We need a metallic teal cap for the middle of each ear of a toy robot, 200,000 a year.

It sits in a black ear ring. With Z outward along the ear's axis from the middle of the head, in mm, the ring offers:
1. a shallow pocket 28.2 across, from Z 53.4 to its rim at Z 54;
2. below it a cup 24.8 across, down to Z 50.8;
3. a cup floor 1.4 thick, with a slot of 3.8 × 1.3 in its middle, open behind.

The cap would fit the small-parts cylinder, so it must stay on under a 90 N pull, and should give small fingers little to grip. It must not rattle or turn.

A low dome gives little hold: it is 28 mm across and rises 4 mm above the ring's rim. Its edge rests in the pocket, and a skirt of 24.6 mm centres it in the cup with 0.1 mm all round, ending 0.2 mm above the floor so that the edge seats first.

It is moulded in ABS, which takes the metallic paint and can be heat-staked. The shell is hollow, 1.6 mm thick at the crown, so it cools evenly.

One blade of 3.6 × 1.1 mm passes through the floor and is melted to a head of 4.6 × 2.8 mm. Being flat, it also stops the cap from turning. A 90 N pull gives 90 / 3.96 = 23 MPa, just over half of what ABS stands, so this joint is one to test.

CAD program (CadQuery, mm):

```python
"""Ear dome."""

import math
import cadquery as cq

WALL = 1.6
RIB = 1.2
BOSS_DRAFT = 0.6
LEAD = 0.3
STAKE = (3.6, 1.1)
STAKE_HEAD = (4.6, 2.8)
STAKE_HEAD_H = 0.7
EAR_RIM_X = 54
EAR_DOME_R = 14
EAR_TIP_X = 58
EAR_BORE_R = 12.4
EAR_SEAT = 53.4
EAR_FLOOR = (49.4, 50.8)


def tan(angle):
    return math.tan(math.radians(angle))


def blade(z0, z1, grow=0):
    """A blade set out by grow at z0, that widens toward z1 by the draft."""
    long, wide = (side + 2 * grow for side in STAKE)
    spread = 2 * (z1 - z0) * tan(BOSS_DRAFT)
    return (
        cq.Workplane("XY", origin=(0, 0, z0))
        .rect(long, wide)
        .workplane(offset=z1 - z0)
        .rect(long + spread, wide + spread)
        .loft(ruled=True)
    )


def stake(seat, staked, root):
    """A blade: through the ear ring's floor to its seat on the rear, and melted to a head there; as moulded, it is longer by that head's volume."""
    if staked:
        head = cq.Workplane("XY", origin=(0, 0, seat)).rect(*STAKE_HEAD).extrude(-STAKE_HEAD_H)
        return blade(seat, root).union(head)
    long = STAKE_HEAD_H * math.prod(STAKE_HEAD) / math.prod(STAKE)
    return blade(seat - long, root, -long * tan(BOSS_DRAFT))


staked = True

skirt, foot, pull = EAR_BORE_R - 0.1, EAR_FLOOR[1] + 0.2, (EAR_TIP_X - EAR_RIM_X) / 4
cap = (
    cq.Workplane("XZ")
    .moveTo(0, EAR_TIP_X)
    .lineTo(0.8, EAR_TIP_X)
    # crest
    .threePointArc((EAR_DOME_R / 2, EAR_TIP_X - pull + 0.1), (EAR_DOME_R, EAR_RIM_X + 0.2))
    # rim
    .lineTo(EAR_DOME_R, EAR_SEAT)
    .lineTo(skirt, EAR_SEAT)
    .lineTo(skirt, foot + LEAD)
    .lineTo(skirt - LEAD, foot)
    .lineTo(skirt - RIB, foot)
    .lineTo(skirt - RIB - 0.1, EAR_SEAT + 0.5)
    # hollow
    .threePointArc((skirt / 2, EAR_TIP_X - WALL - 0.7), (0.8, EAR_TIP_X - WALL))
    .lineTo(0, EAR_TIP_X - WALL)
    .close()
    .revolve(360, (0, 0, 0), (0, 1, 0))
    .union(stake(EAR_FLOOR[0], staked, EAR_TIP_X - WALL / 2))
)

result = cap
```
